Wanted: a movable catch for the column of a drill stand. It sits below the sliding carriage and keeps the head from dropping when the user loosens the height lock.

- Grips a chromed column, 25.23 mm across, at any height, without marking it.
- Set and released with a 4 mm hex key from one side; nothing else to hold.
- Carries the head and a 2 kg drill, about 30 N in all. It is not the working depth stop.
- The carriage's flat underside, 32 mm wide, lands on it.
- Height at most 20 mm, since it takes up working height.
- Reaches no more than 30 mm ahead of the column's axis, where the work stands, and 20 mm to the sides.
- Dust, swarf, oil.
- 50,000 a year.

The load is small, but the ring must not scratch chrome, so it is moulded in glass-filled nylon, PA6-GF30, as a split clamp 16 mm high.

A 2 mm slit through the nose lets an M5 × 25 socket screw draw the ring shut. The screw lies 17 mm ahead of the column's axis. A hexagon pocket on the far side holds the nut, so the 4 mm key is the only tool. The nose ends at 24 mm, and the ring is 30.5 mm wide.

The mould decides the rest. The bore is 25.3 mm at mid-height and opens by 0.6° toward both faces, so two core halves can leave it. Slides form the screw's hole and the nut's pocket. Pockets 3.5 mm deep in both faces, and small holes in the corners, core out the thick plastic beside the bore.

The model, in FreeCAD:

```python
"""Stop ring."""

import math

import FreeCAD as App
import Part
from FreeCAD import Vector

DRAFT = 1.5
SHELL, PLASTIC_DRAFT, LEAST_DRAFT = 2, 1, 0.6  # mouldings
M5 = 5
M5_AF = 8
BORE = 25.3
HEAD_W = 32
SIDE = HEAD_W / 2
HEAD_WELL_D = 10
SLIT = 2
STOP_D, STOP_H, STOP_NOSE_X, STOP_SCREW_X, STOP_SEAT, STOP_NUT_Y = 30.5, 16, -24, -17, 10.5, 8
UP, DOWN, NEAR, FAR = Vector(0, 0, 1), Vector(0, 0, -1), Vector(0, -1, 0), Vector(0, 1, 0)


def round_body(d, length, at, way, draft):
    """A boss, core pin or bore that starts d across and runs along way."""
    end = d / 2 - length * math.tan(math.radians(draft))
    return Part.makeCone(d / 2, end, length, Vector(*at), way)


def hexagon(af):
    """The corners of a hexagon with two flats across x."""
    r = af / 2 / math.cos(math.radians(30))
    angles = [math.radians(30 + 60 * i) for i in range(6)]
    return [(r * math.cos(a), r * math.sin(a)) for a in angles]


def nut_pocket(af, x, y, z):
    """A drafted hexagon that opens to the far side from the nut's seat at y."""
    seat = af + 0.2
    mouth = seat + 2 * SIDE * math.tan(math.radians(DRAFT))
    wires = []
    for size, depth in ((seat, y), (mouth, y + SIDE)):
        points = [Vector(x + u, depth, z + v) for u, v in hexagon(size)]
        wires.append(Part.makePolygon(points + points[:1]))
    return Part.makeLoft(wires, True, True)


def line(x1, y1, x2, y2, z):
    """A straight edge at height z."""
    return Part.makeLine(Vector(x1, y1, z), Vector(x2, y2, z))


def arc(r, x, y, z, start, end):
    """An arc about (x, y) at height z, anticlockwise between two angles."""
    return Part.makeCircle(r, Vector(x, y, z), UP, start, end)


def drafted(wide, narrow):
    """The solid between two outlines whose edges run parallel, pair by pair."""
    faces = [Part.Face(Part.Wire(wide)), Part.Face(Part.Wire(narrow))]
    for a, b in zip(wide, narrow):
        a1, a2 = a.valueAt(a.FirstParameter), a.valueAt(a.LastParameter)
        b1, b2 = b.valueAt(b.FirstParameter), b.valueAt(b.LastParameter)
        if isinstance(a.Curve, Part.Circle):
            angle = math.degrees(a.LastParameter - a.FirstParameter)
            faces.append(Part.makeLine(a1, b1).revolve(a.Curve.Center, a.Curve.Axis, angle))
        else:
            faces.append(Part.Face(Part.makePolygon([a1, a2, b2, b1, a1])))
    return Part.makeSolid(Part.Shell(faces))


def pocket_outline(inset, z):
    """The pocket on the far side of the slit, clear of the bore's wall."""
    fillet = 0.8
    left, low, high = STOP_NOSE_X + SHELL, 3, 8
    wall = BORE / 2 + SHELL
    x, y1, y2 = left + fillet, low + fillet, high - fillet
    # the fillets that touch the bore's wall
    x1 = -math.sqrt((wall + fillet) ** 2 - y1 ** 2)
    x2 = -math.sqrt((wall + fillet) ** 2 - y2 ** 2)
    t1 = math.degrees(math.atan2(y1, x1))
    t2 = math.degrees(math.atan2(y2, x2))
    r = fillet - inset
    return [
        line(x, low + inset, x1, low + inset, z),
        arc(r, x1, y1, z, -90, t1 - 180),
        arc(wall + inset, 0, 0, z, t2, t1),
        arc(r, x2, y2, z, t2 - 180, 90),
        line(x2, high - inset, x, high - inset, z),
        arc(r, x, y2, z, 90, 180),
        line(left + inset, y2, left + inset, y1, z),
        arc(r, x, y1, z, 180, 270),
    ]


def end_cores():
    """The bore's lower half and the pockets beside it."""
    depth = 3.5
    inset = depth * math.tan(math.radians(PLASTIC_DRAFT))
    pocket = drafted(pocket_outline(0, 0), pocket_outline(inset, depth))
    cores = [pocket, pocket.mirror(Vector(0, 0, 0), FAR)]
    cores.append(round_body(BORE, STOP_H / 2, (0, 0, STOP_H / 2), DOWN, -LEAST_DRAFT))
    for y in (-12, 12):  # core out the corners
        cores.append(round_body(2.8, STOP_H / 2, (-9.6, y, 0), UP, PLASTIC_DRAFT))
    return cores[0].multiFuse(cores[1:])


def plan(inset, z):
    """The ring's outline, with its slit and its rounded nose."""
    fillet = 1.5
    r = STOP_D / 2 - inset
    nose = STOP_NOSE_X + inset
    slit = SLIT / 2 + inset
    x = STOP_NOSE_X + fillet
    y1, y2 = SLIT / 2 + fillet, STOP_D / 2 - fillet
    return [
        line(0, -slit, x, -slit, z),
        arc(fillet - inset, x, -y1, z, 90, 180),
        line(nose, -y1, nose, -y2, z),
        arc(fillet - inset, x, -y2, z, 180, 270),
        line(x, -r, 0, -r, z),
        arc(r, 0, 0, z, -90, 90),
        line(0, r, x, r, z),
        arc(fillet - inset, x, y2, z, 90, 180),
        line(nose, y2, nose, y1, z),
        arc(fillet - inset, x, y1, z, 180, 270),
        line(x, slit, 0, slit, z),
        line(0, slit, 0, -slit, z),
    ]


# narrows downwards
ring = drafted(plan(0, STOP_H), plan(STOP_H * math.tan(math.radians(LEAST_DRAFT)), 0))

cores = end_cores()
ring = ring.cut(cores).cut(cores.mirror(Vector(0, 0, STOP_H / 2), UP))

# the ways for screw and nut
x, z = STOP_SCREW_X, STOP_H / 2
result = (
    ring
    .cut(round_body(HEAD_WELL_D - 0.8, SIDE, (x, -STOP_SEAT, z), NEAR, -PLASTIC_DRAFT))
    .cut(round_body(M5 + 0.4, STOP_SEAT, (x, 0, z), NEAR, -LEAST_DRAFT))
    .cut(nut_pocket(M5_AF, x, STOP_NUT_Y, z))
    .cut(round_body(M5 + 0.4, STOP_NUT_Y, (x, 0, z), FAR, -LEAST_DRAFT))
)
Part.show(result)
```
